A free-running front wheel for the foot of a toy robot. The driven wheels are behind it, and the robot turns on the spot, so this wheel must slide sideways easily as well as roll.

Take the middle of the tread as datum, outboard positive. The axis is 14 mm above the floor. The wheel turns on a fixed plastic pin: its free end, at −1.2 mm, has a lead-in 0.5 mm long, behind which it is 5.85 mm across, thickening evenly to 6.1 mm at a shoulder at +11.2 mm. A 10 mm washer, screwed to the free end, keeps the wheel on. The sole's opening is 24 mm long, and its inner edge is at −7.5 mm. The sole's upper face is 5.1 mm above the floor.

It carries up to 10 N at 150 rpm on hard indoor floors, with dust and no upkeep. 400,000 a year.

A rubber tread would grip when the robot turns, so the tread is bare and hard. Acetal slides well on floors and on the plastic pin, so one moulding is wheel and bearing in one.

The axis height makes it 28 mm across. The tread is 13 mm wide and stays 1 mm clear of the sole's inner edge. It is split at its middle and falls by 0.08 mm toward each side, which is the mould's draft. A 2 mm rim and a 2 mm web save material and avoid sink marks.

The load acts near the pin's free end, so a short hub would tilt. The hub runs from −1 to +11 mm, with 0.2 mm free at each end. Its bore widens from 6.02 to 6.26 mm as the pin thickens, so the play stays between 0.15 and 0.18 mm. The pin's lead-in ends at −0.7 mm, so the 10 N act only 0.7 mm from where the hub begins to bear, and they bear on about 2.1 mm of its length, not on all 12: 0.8 MPa on average and 1.6 MPa at the inner end. At 0.05 m/s that is still a light load for a dry bearing.

The model, in build123d:

```python
"""Idler."""

from build123d import *

CORNER_R = 0.7
WHEEL_D = 28
WHEEL_W = 13
IDLER_PIN, IDLER_HUB = 6, (-1, 11)  # its pin; its hub from the middle of the tread

with BuildPart() as idler:
    with BuildSketch(Plane.XZ) as half_section:
        r, w, bore = WHEEL_D / 2, WHEEL_W / 2, IDLER_PIN / 2 + 0.01
        half = [(r, 0), (r - 0.08, w - 1.2), (r - 1, w), (r - 1.9, w), (r - 2, 1)]
        Polygon(*half, (bore + 1.7, 1), (bore + 1.6, IDLER_HUB[1]), (bore + 0.12, IDLER_HUB[1]), (bore, 0), (bore, IDLER_HUB[0]), *((x, -z) for x, z in half[:0:-1]), align=None)
        fillet(half_section.vertices().filter_by(lambda v: 0.5 < abs(v.Y) < 2 and v.X > bore + 1), CORNER_R)  # both sides of the web
    revolve(axis=Axis.Z)

result = idler.part
```
